- Carries light from a lamp in a toy robot's arm to the front of a plug-in weapon, and carries the weapon itself.
- Datum: the arm's end face, on the socket's axis.
- Arm: openings 16.2 high and 8.2 wide in the end wall, 0 to 1.8 inside, in the rib that catches the shells' prongs, 8.4 to 9.8 inside, and in a rib 18.7 to 20.5 inside. The lamp, 5 mm, ends 22.4 inside on the axis.
- Two shells close round it from the sides. Each has a prong 8 high and 1.2 thick that lies flush in the plug's side and springs inward by 0.55.
- The shells' end wall, 0.3 to 2.1 out, and a rib in them, 16.5 to 18.3 out, also hold it.
- Light should show at the sight, both sides, the lower jaw and the muzzle, which is 9 above the axis and about 71 out.
- Load: 67 N on the muzzle, in any direction. Drops from 0.9 m. 60,000 a year.

Light and load both have to pass the same opening in the arm, so one translucent piece does both. It is polycarbonate, which is tough and transparent, injection moulded and parted in the middle of its web.

The plug is an I-section, 16 x 10 mm: two rails of 3.5 x 10 mm tied by a 3 mm web. The 9 mm between the rails leaves room for the shells' prongs. It reaches 22 mm into the arm, through both bearings, and stops just short of the lamp. The tip is chamfered to find the socket.

67 N at 71 mm is 4.8 N·m. Up or down, the section's 374 mm³ gives 13 MPa. Sideways is the hard way. Rails 8 mm wide, to suit the arm's 8.2 mm openings, would have only 80 mm³ and see about 60 MPa, which is polycarbonate's yield. At 10 mm they have 121 mm³ and see 40 MPa, two thirds of yield, which must still be tested.

The wider rails need room on both sides of the joint. The arm's designer is asked to widen all three openings from 8.2 to 10.2 mm. The shells' designer is asked to do the same in their end wall and rib, and to set each prong 1 mm further out, so that it still lies flush and catches as deep.

Beyond the rails the web runs on to the muzzle and thickens where sight, side windows and jaw show.

The model, in FreeCAD:

```python
"""Blaster core. X runs along the arm from its elbow, Y up and Z to the side; the brief's datum lies at (48, -4, 0)."""

import math
import FreeCAD as App
import Part
from FreeCAD import Vector

FINE_DRAFT = 0.6  # degrees, on all sides that are drawn out along the pull
FRONT, BACK = 1, -1


def rectangle(u0, u1, v0, v1):
    return ((u0, v0), (u1, v0), (u1, v1), (u0, v1))


def slope(degrees):
    return math.tan(math.radians(degrees))


FOREARM_T, WRIST = -4, 48  # the forearm's own axis lies under the elbow; it ends at the wrist
PLUG_HALF, PLUG_L, RAIL_W, RAIL_END = (8, 5), 22, 3.5, 68  # the blaster's plug is 16 x 10: two rails that the light guide's web ties into an I-beam
CORE_T = 3
CORE_OUTLINE = ((WRIST - PLUG_L, -9), (WRIST - PLUG_L, 1), (RAIL_END + 1, 1), (76, 12), (108, 11.5), (115, 9), (115, -8), (118.5, -10.2), (118, -19), (108, -19), (104, -9))
CORE_SIGHT = ((78, 11), (106, 10.5), (106, 14.4), (78, 15.4)), 2.2  # outline and half width of the parts that show
CORE_JAW = ((117.5, -10.5), (120.8, -11.5), (119.8, -22), (116.5, -22)), 5
CORE_SIDE = rectangle(84, 96, -7.4, -4.6), 13
MUZZLE_T, MUZZLE = 5, ((114.5, 3), (114.7, 4.5), (117.4, 4.5), (118.5, 3), (118.8, 1))


def sides(outline):
    """Each side's first corner and outward normal."""
    ends = list(zip(outline, (*outline[1:], outline[0])))
    way = math.copysign(1, sum(a[0] * b[1] - a[1] * b[0] for a, b in ends))
    return [(a, Vector(b[1] - a[1], a[0] - b[0], 0).normalize() * way) for a, b in ends]


def grown(outline, by):
    edges = sides(outline)
    corners = []
    for (_, m), (p, n) in zip(edges[-1:] + edges, edges):
        corner = Vector(p[0], p[1], 0) + (m + n) * (by / (1 + m.dot(n)))
        corners.append((corner.x, corner.y))
    return corners


def flat_sided(outlines):
    """The solid that some flat faces enclose."""
    faces = [Part.Face(Part.makePolygon([*outline, outline[0]])) for outline in outlines]
    return Part.makeSolid(Part.makeShell(faces))


def prism(outline, start, end, draft=FINE_DRAFT):
    """An outline drawn out along the pull. It narrows from start to end by the draft."""
    near = [Vector(u, v, start) for u, v in outline]
    far = [Vector(u, v, end) for u, v in grown(outline, -abs(end - start) * slope(draft))]
    return flat_sided([near, far, *([near[k - 1], near[k], far[k], far[k - 1]] for k in range(len(near)))])


def spindle(stations, t):
    """A solid of revolution through stations of (along, radius), about an axis along X at height t."""
    profile = [(stations[0][0], 0), *stations, (stations[-1][0], 0), (stations[0][0], 0)]
    face = Part.Face(Part.makePolygon([Vector(s, t + r, 0) for s, r in profile]))
    return face.revolve(Vector(0, t, 0), Vector(1, 0, 0), 360)


def blaster_core():
    """The light guide: a flat web, with the sight, jaw, side windows and muzzle that show through the shells."""
    (t, h), tip = PLUG_HALF, WRIST - PLUG_L
    rails = [[(s, FOREARM_T + way * v) for s, v in ((tip, t - RAIL_W), (RAIL_END, t - RAIL_W), (RAIL_END, t), (tip + 1.2, t), (tip, t - 0.8))] for way in (1, -1)]
    solids = []
    for outline, half in ((CORE_OUTLINE, CORE_T / 2), CORE_SIGHT, CORE_JAW, CORE_SIDE, *((rail, h) for rail in rails)):
        # drawn out to both sides of the parting, with draft
        solids += [prism(outline, 0, half), prism(outline, 0, -half)]
    solids.append(spindle(MUZZLE, MUZZLE_T))
    core = solids[0].multiFuse(solids[1:]).removeSplitter()
    for side in (FRONT, BACK):  # lead-in
        corners = [Vector(tip + 1.2 + s, -20, side * (h + w)) for s, w in ((1.5, 1), (-3, -2), (-3, 1), (1.5, 1))]
        core = core.cut(Part.Face(Part.makePolygon(corners)).extrude(Vector(0, 40, 0)))
    return core


result = blaster_core()
Part.show(result)
```
